- Diagonal in the frame that carries a robot's axle. It joins the central nose, which holds the pivot ball, to one of two side arms.
- Nose and arm are both 40 mm high. Their facing sides are parallel, 135 mm apart.
- Datum: the middle of the joint on the nose, a face 56 mm long. The joint on the arm is centred 78 mm further from the pivot.
- The ball lies 64 mm ahead of the datum and 20 mm inside the nose.
- Each brace's share in a laden stop: 2.05 kN vertical and 1.3 kN fore and aft at the ball.
- Open to road spray; 800 a year.

A rise of 78 mm in 135 puts the brace at 30 degrees, 156 mm long on its centre line. Both ends are sawn at the same slant, so the cuts are parallel, and one piece fits left or right when turned over.

Measured along the brace, the ball is 205 mm from the arm's weld. There the vertical load bends it with at most 2.05 x 205 = 420 N m. A 40 x 40 x 2 mm tube has 3,500 mm³, which gives 120 MPa. The fore-and-aft load adds 60 at most, so S235 is enough. The tube also matches the height of both neighbours. The slanted end is 46 mm long and fits on the 56 mm nose.

Nose and arm close the tube, so a 5 mm hole in its top and one in its bottom vent and drain it.

The model, in build123d:

```python
"""Swing brace."""

import math
from build123d import *

TUBE, TUBE_WALL, TUBE_R = 40, 2, 4
FRAME_X = 175
VENT = 5
BRACE_ANGLE = 30
X, Y, Z = Vector(1, 0, 0), Vector(0, 1, 0), Vector(0, 0, 1)
SIDES = (-1, 1)


def drill(plane, spots, diameter, depth):
    """Holes that go depth down from the plane."""
    add([Solid.make_cylinder(diameter / 2, depth, Plane(plane.from_local_coords(spot), plane.x_dir, -plane.z_dir)) for spot in spots], mode=Mode.SUBTRACT)


def tube(length, width=TUBE):
    """Square tube along z, its middle at the origin."""
    with BuildSketch() as section:
        RectangleRounded(width, TUBE, TUBE_R)
        RectangleRounded(width - 2 * TUBE_WALL, TUBE - 2 * TUBE_WALL, TUBE_R - TUBE_WALL, mode=Mode.SUBTRACT)
    extrude(section.sketch, amount=length / 2, both=True)


def tube_holes(stations, diameter, walls=1, side=1):
    """Holes in the tube's +y wall, or its -y wall, or both."""
    for z in stations:
        drill(Plane((0, side * TUBE / 2, z), X, Y * side), [(0, 0)], diameter, TUBE if walls == 2 else TUBE_WALL)


BRACE_L = (FRAME_X - TUBE) / math.cos(math.radians(BRACE_ANGLE))

with BuildPart() as part:
    tube(BRACE_L + TUBE)
    for end in SIDES:
        split(bisect_by=Plane((0, 0, end * BRACE_L / 2), Y, (Z * end).rotate(Axis.Y, BRACE_ANGLE)), keep=Keep.BOTTOM)
    tube_holes([0], VENT, walls=2)

result = part.part
```
